Close the ends of a gantry beam. The beam is mild steel hollow section, 160 wide and 240 high, with 10 mm walls and outer corners of 8 mm radius.

Taking the beam's underside as datum: after welding and stress relieving, that underside is ground back by 0.5 near each end. There it rests on a saddle, which runs on beneath your part. Your part must not touch the saddle, or the beam would rock.

A steel frame with a sheet cover, about 9 kg together, hangs on the outside of each end. The frame is 4 mm thick and has four holes for M6, 45 either side of the beam's middle and at heights 40 and 200. The beam's overall length counts to your outer face.

Two to a machine, 240 a year.

A 10 mm plate of S235, laser-cut and welded on, closes the section and is thick enough to thread. Four M6 holes go right through it at the frame's positions. An M6 x 12 through the 4 mm frame then has 8 mm of thread, ample for 9 kg. They are drilled and tapped in a jig after welding, so that heat doesn't shift them.

The outline follows the tube, 160 mm wide with 8 mm corners, but is only 239 mm high. Its lower edge starts 1 mm above the unground underside. Once 0.5 mm has been ground away, 0.5 mm of air is left over the saddle, and the beam rests on its own ground face alone.

A closed box would trap hot air during welding and stress relieving, so a 20 mm hole in the middle vents it.

The part in CadQuery (millimetres):

```python
"""Beam cap."""

import cadquery as cq

PLATE = 10
SKIM = 0.5
BEAM_D = 160
BEAM_H = 240
BEAM_WALL = 10
FRAME_FIX_D = 6
FRAME_FIX_PITCH = (90, 160)

face = cq.Workplane("YZ", origin=(0, 0, BEAM_H / 2))

cap = (
    face.center(0, SKIM)  # its lower edge stays clear of the saddle
    .rect(BEAM_D, BEAM_H - 2 * SKIM)
    .extrude(-PLATE)
    .edges("|X")
    .fillet(BEAM_WALL - 2)
)

vent = cq.Workplane("YZ", origin=(0, 0, BEAM_H / 2)).circle(10).extrude(-PLATE)
cap = cap.cut(vent)

# Tapped holes for a set of screws: through a wall
taps = (
    cq.Workplane("YZ", origin=(0, 0, BEAM_H / 2))
    .rarray(*FRAME_FIX_PITCH, 2, 2)
    .circle(FRAME_FIX_D / 2)
    .extrude(-PLATE)
)
cap = cap.cut(taps)

result = cap
```
